A gripper lifts cardboard sheets with four suction cups, and each cup hangs out to the side of a small lifting cylinder. This part joins the two; 1,600 are needed a year. It lies under the cylinder's flat end plate, which has two M6 threads 16 mm apart, side by side across the part. The cup's own little cylinder stands upright 162 mm further out, on a barrel with an M24 thread 18 mm long; below the thread the barrel runs on for 42 mm, 20 mm thick. If a cup is driven down on to a stack, the lifting cylinder presses with 147 N. The part rides up and down with every sheet, so it should be light, and the cup should not sag by more than half a millimetre.

The shape is a straight line between two fixings, so a length of flat bar does it. In 6061 aluminium, 210 x 50 x 15 mm weighs about 0.4 kg; steel of that size would weigh three times as much.

The 147 N at 162 mm bend it with 24 N m. At the two 6.6 mm screw holes 37 mm of width is left, and the stress is only 17 MPa. What counts is stiffness: with 15 mm of depth the end gives by about 0.2 mm.

The same 15 mm holds five turns of the M24 thread, so the cup's barrel screws straight into the bar. Its 20 mm nose passes through the 21 mm tapping hole, and 45 mm of the barrel comes out below, 3 mm of it thread. The 50 mm width leaves 13 mm beside that thread, and the bar runs 30 mm past its axis.

It is sawn, then drilled and tapped in a jig. The sawn ends are broken by 0.25 mm.

CAD program (build123d, mm):

```python
"""Suction arm."""

from collections import namedtuple
from build123d import *

X, Y, Z = Vector(1, 0, 0), Vector(0, 1, 0), Vector(0, 0, 1)
STOCK = 3
BURR = 0.25
PITCH = {4: 0.7, 5: 0.8, 6: 1, 8: 1.25, 10: 1.5, 12: 1.75, 16: 2, 20: 2.5, 24: 3}
CLEAR = {4: 4.5, 5: 5.5, 6: 6.6, 8: 9, 10: 11, 12: 13.5, 16: 17.5, 20: 22, 24: 26}
FRAME_X = 290
TWIN = (36, 76, 200)
CUP_X = 470
SUCTION_ARM = (210, 50, 15)


def facing(at, way, x_dir=None):
    """A place whose z points the given way."""
    return Plane(at, x_dir=x_dir or (Y if abs(Vector(way).X) > 0.9 else X), z_dir=way).location


def profile(points):
    return Plane.XZ * Face(Wire.make_polygon(points))


Cut = namedtuple("Cut", "kind at along d depth was", defaults=(0, 0))


def cuts(kind, places, along, d, depth=0, was=0):
    return [Cut(kind, Vector(at), Vector(along), d, depth, was) for at in places]


def tap_drill(size):
    return round(size - PITCH[size] + 0.01, 1)


def pilot(cut):
    """The drill that makes a hole, or goes before its tap or reamer."""
    return tap_drill(cut.d) if cut.kind == "tap" else round(cut.d - (0.5 if cut.d > 13 else 0.3) * (cut.kind == "ream"), 2)


def drill_depth(cut):
    return cut.depth + (2 * PITCH[cut.d] if cut.kind == "tap" else 0)


def cutters(features):
    """The metal that each feature takes away."""
    solids = []
    for cut in features:
        r, core = cut.d / 2, pilot(cut) / 2
        if cut.kind == "face":
            points = [(cut.was / 2, -3 * STOCK), (r, -3 * STOCK), (r, 0), (cut.was / 2, 0)]
        elif cut.kind == "spigot":
            points = [(r, -STOCK - 1), (r + 18, -STOCK - 1), (r + 18, cut.depth), (r, cut.depth)]
        elif cut.kind == "lead":
            points = [(0, -0.5), (r + cut.depth + 0.5, -0.5), (r - 0.5, cut.depth + 0.5), (0, cut.depth + 0.5)]
        elif cut.kind == "bevel":
            points = [(r - cut.depth - 0.5, -0.5), (r + 0.5, -0.5), (r + 0.5, cut.depth + 0.5)]
        elif cut.kind == "groove":
            points = [(0, 0), (r, 0), (r, cut.depth), (0, cut.depth)]
        elif cut.kind in ("tap", "ream"):
            points = [(0, -1), (r, -1), (r, cut.depth), (core, cut.depth), (core, drill_depth(cut)), (0, drill_depth(cut) + 0.6 * core)]
        else:
            point = 0.6 * r if cut.kind in ("hole", "clamp") else 0
            points = [(0, -STOCK - 1), (r, -STOCK - 1), (r, cut.depth), (0, cut.depth + point)]
        solids.append(facing(cut.at, cut.along) * Solid.revolve(profile(points), 360, Axis.Z))
    return solids


ARM_MID = FRAME_X + SUCTION_ARM[0] / 2
SUCTION_ARM_HOLES = [*cuts("hole", [(FRAME_X + TWIN[0] / 2 - ARM_MID, y, SUCTION_ARM[2] / 2) for y in (-8, 8)], -Z, CLEAR[6], SUCTION_ARM[2] + 1),
                     *cuts("tap", [(CUP_X - ARM_MID, 0, SUCTION_ARM[2] / 2)], -Z, 24, SUCTION_ARM[2] + 7)]
size = SUCTION_ARM
features = SUCTION_ARM_HOLES

with BuildPart() as bar:
    Box(*size)
    chamfer(bar.faces().filter_by(Axis.X).edges(), BURR)
    if features:
        add(cutters(features), mode=Mode.SUBTRACT)

result = bar.part
```
